- Visible front of a floor-standing battery cabinet for server rooms and clinics. It lets in air for the batteries, without a fan.
- x from the middle, y rearward from the front wall's face, h from the base's underside.
- Bolt heads stand 5.4 in front of the wall.
- Side panels begin at y 0, with outer faces at x ±124.7. The top cover begins at y 0, its top at h 585.
- A steel bracket joins the upper edge to the front wall. It is 160 long and 18 deep, with its top at h 584.
- The base takes two M4 screws from below at x ±35, y 15. Castor plates under it start at x ±57, y 10.
- Up to 115 is free in front of the wall.
- IP20: no opening may pass a 12.5 mm ball.
- The batteries reach 298 V DC on charge. Outer metal parts are earthed through their screws, on bare seats.
- Hands push at the top edge with up to 250 N.
- 0 to 40 C; 2,000 a year.

This is a large visible sheet with hundreds of openings, so it is 1 mm DC01, punched flat, folded and powder-coated.

The flat centre is 150 wide and stands 26 in front of the wall. From it two facets sweep back 13 over 50. These folds stiffen the thin sheet. The sides end 0.8 before the side panels, a seam that hides small errors of bending.

The centre has 889 holes of 4.5 mm, staggered, with 3.2 mm webs and a plain patch low down. They open 889 × 15.9 = 14,100 mm². Each facet adds 69 slanted slots, 2.5 wide. All are far below the 12.5 mm limit.

Flanges fold back from the centre at top and bottom and cover the facets' cut edges. The top one meets the bracket, which is welded in before coating, and has a shallow notch at the rear. The bottom one runs on as a tongue under the base. At 100 wide it passes between the castor plates with 7 each side. Its underside is masked before coating, 10 across at each screw hole, so that the 8 mm screw heads sit on bare steel and earth the front.

The model, in FreeCAD:

```python
"""Fascia."""

import FreeCAD as App
import Part
from FreeCAD import Vector
from math import cos, radians, sin, tan

Y = Vector(0, 1, 0)
Z = Vector(0, 0, 1)
SIDES = (-1, 1)
WIDTH = 250
HEIGHT = 655
FASCIA_DEPTH = 26
GROUND = 70  # floor to the underside of the base
SKIN = 1
HALF = WIDTH / 2
TOP_H = HEIGHT - GROUND
ROOF_H = TOP_H - SKIN
CLEAR = {3: 3.4, 4: 4.5, 5: 5.5, 6: 6.6, 8: 9}
FACET_X, FACET_Y = 75, 13  # the facets run from the flat centre back to the sides
FASCIA_SEAM, CORNER_GAP, CORNER_RELIEF = 0.8, 0.2, 7
NOTCH_X, NOTCH_Y = 106, 2.5
GRILLE_D, GRILLE_X, GRILLE_H = 4.5, 67, (42, 418)
GRILLE_COLUMNS, GRILLE_ROWS = 24, 76  # every second place is a hole
PATCH_COLUMNS, PATCH_ROWS = range(7, 16), range(5, 10)  # the plain patch in the grille
SLOT_FIELD, SLOT_W, SLOT_PITCH, SLOT_ANGLE = 41, 2.5, 5.5, 35
SLOT_GROUPS = [(404, 11), (355, 27), (198.5, 23), (69, 8)]  # height of each group's top slot, number of slots
TONGUE_X, TONGUE_Y = 50, 22  # reaches under the base
TONGUE_SCREW = (35, 15)


def span(x0, x1, y0, y1, z0, z1):
    """A box between three pairs of limits."""
    return Part.makeBox(x1 - x0, y1 - y0, z1 - z0, Vector(x0, y0, z0))


def prism(points, way):
    """A polygon, extruded."""
    return Part.Face(Part.makePolygon(points + points[:1])).extrude(way)


def line(a, b):
    return Part.LineSegment(a, b).toShape()


def rounded(points, radius):
    """The edges of an open path with its bends rounded."""
    edges, start = [], points[0]
    for before, p, after in zip(points, points[1:], points[2:]):
        back, on = (before - p).normalize(), (after - p).normalize()
        half = back.getAngle(on) / 2
        a, b = p + back * (radius / tan(half)), p + on * (radius / tan(half))
        middle = p + (back + on).normalize() * (radius / sin(half) - radius)
        edges += [line(start, a), Part.Arc(a, middle, b).toShape()]
        start = b
    return edges + [line(start, points[-1])]


def folded(near, t):
    """The section of a folded sheet. The path follows the outside face and bends left; the metal lies to its left."""
    ways = [(b - a).normalize() for a, b in zip(near, near[1:])]
    pairs = list(zip(ways[:1] + ways, ways + ways[-1:]))
    far = [p + Z.cross(a + b) * (t / (1 + a.dot(b))) for p, (a, b) in zip(near, pairs)]
    edges = rounded(near, 2 * t) + [line(near[-1], far[-1])]
    edges += rounded(far[::-1], t) + [line(far[0], near[0])]
    return Part.Face(Part.Wire(edges))


def flange(corner, out, up, length, height, t):
    """A square bend and its leg. corner: middle of the sharp outside edge; out: from the web to that edge; up: along the leg."""
    along = out.cross(up)

    def at(u, v):
        return corner + out * u + up * v - along * (length / 2)

    def bend(radius):
        k = radius * cos(radians(45))
        ends = at(-2 * t, 2 * t - radius), at(k - 2 * t, 2 * t - k), at(radius - 2 * t, 2 * t)
        return Part.Arc(*ends).toShape()

    section = Part.Wire([
        bend(2 * t),
        line(at(0, 2 * t), at(0, height)),
        line(at(0, height), at(-t, height)),
        line(at(-t, height), at(-t, 2 * t)),
        bend(t),
        line(at(-2 * t, t), at(-2 * t, 0)),
    ])
    return Part.Face(section).extrude(along * length)


def evenly(limits, count):
    return [limits[0] + k * (limits[1] - limits[0]) / (count - 1) for k in range(count)]


def herringbone(centre, along):
    """One facet's slots. The groups slant in turn, and each ends one web short of the next group's top slot."""
    w, stretch = SLOT_FIELD / 2, 1 / cos(radians(SLOT_ANGLE))
    half, step = SLOT_W / 2 * stretch, SLOT_PITCH * stretch
    out = along.cross(Z)

    def cutter(*corners):
        points = [centre + along * x + Z * h - out * (2 * SKIN) for x, h in corners]
        return prism(points, out * (4 * SKIN))

    slots = []
    for k, (top, count) in enumerate(SLOT_GROUPS):
        rise = (-1) ** k * w * tan(radians(SLOT_ANGLE))
        if k:
            edge = top + step - half
            below = cutter((-w, 0), (w, 0), (w, edge + rise), (-w, edge - rise))
            slots = Part.makeCompound(slots).cut(below).Solids
        for h in [top - n * step for n in range(count)]:
            slots.append(cutter((-w, h - rise - half), (w, h + rise - half), (w, h + rise + half), (-w, h + half - rise)))
    return Part.makeCompound(slots)


run, sweep_back = HALF - FACET_X, FASCIA_DEPTH - FACET_Y
right = [(FACET_X, -FASCIA_DEPTH), (HALF, -FACET_Y), (HALF, -FASCIA_SEAM)]
outline = [Vector(x, y, 0) for x, y in [(-x, y) for x, y in reversed(right)] + right]
holes = [
    (x, h)
    for row, h in enumerate(evenly(GRILLE_H, GRILLE_ROWS))
    for column, x in enumerate(evenly((-GRILLE_X, GRILLE_X), GRILLE_COLUMNS))
    if (row + column) % 2 == 0 and not (row in PATCH_ROWS and column in PATCH_COLUMNS)
]

fascia = folded(outline, SKIN).extrude(Z * (ROOF_H - 2 * CORNER_GAP)).translated(Z * CORNER_GAP)
relief_x = FACET_X + CORNER_RELIEF
for h, low, inward in ((-SKIN, -SKIN, Z), (TOP_H, ROOF_H, -Z)):  # end flanges fold from the centre and cover the facets' edges
    fascia = fascia.cut(span(
        -relief_x, relief_x,
        -FASCIA_DEPTH - FACET_Y / 2, -FASCIA_DEPTH + FACET_Y / 2,
        h - 2 * SKIN, h + 2 * SKIN,
    ))
    leg = flange(Vector(0, -FASCIA_DEPTH, h), -inward, Y, 2 * (FACET_X - SKIN), FACET_Y, SKIN)
    plate = prism([p + Z * low for p in outline], Z * SKIN)
    plate = plate.cut(span(-HALF, HALF, -FASCIA_DEPTH, 2 * SKIN - FASCIA_DEPTH, low, low + SKIN))
    if h == TOP_H:
        plate = plate.cut(span(-NOTCH_X, NOTCH_X, -NOTCH_Y, 0, low, low + SKIN))
    else:
        plate = plate.fuse(span(-TONGUE_X, TONGUE_X, -FACET_Y, TONGUE_Y, low, low + SKIN))
    fascia = fascia.multiFuse([leg, plate]).removeSplitter()

for s in SIDES:
    screw = Vector(s * TONGUE_SCREW[0], TONGUE_SCREW[1], -SKIN)
    fascia = fascia.cut(Part.makeCylinder(CLEAR[4] / 2, SKIN, screw))

slots = herringbone(Vector(HALF - run / 2, -FACET_Y - sweep_back / 2, 0), Vector(run, sweep_back, 0).normalize())
fascia = fascia.cut(slots)
fascia = fascia.cut(slots.mirror(Vector(0, 0, 0), Vector(1, 0, 0)))

vents = [
    Part.makeCylinder(GRILLE_D / 2, 3 * SKIN, Vector(x, 2 * SKIN - FASCIA_DEPTH, h), -Y)
    for x, h in holes
]
fascia = fascia.cut(Part.makeCompound(vents))

result = fascia
Part.show(result)
```
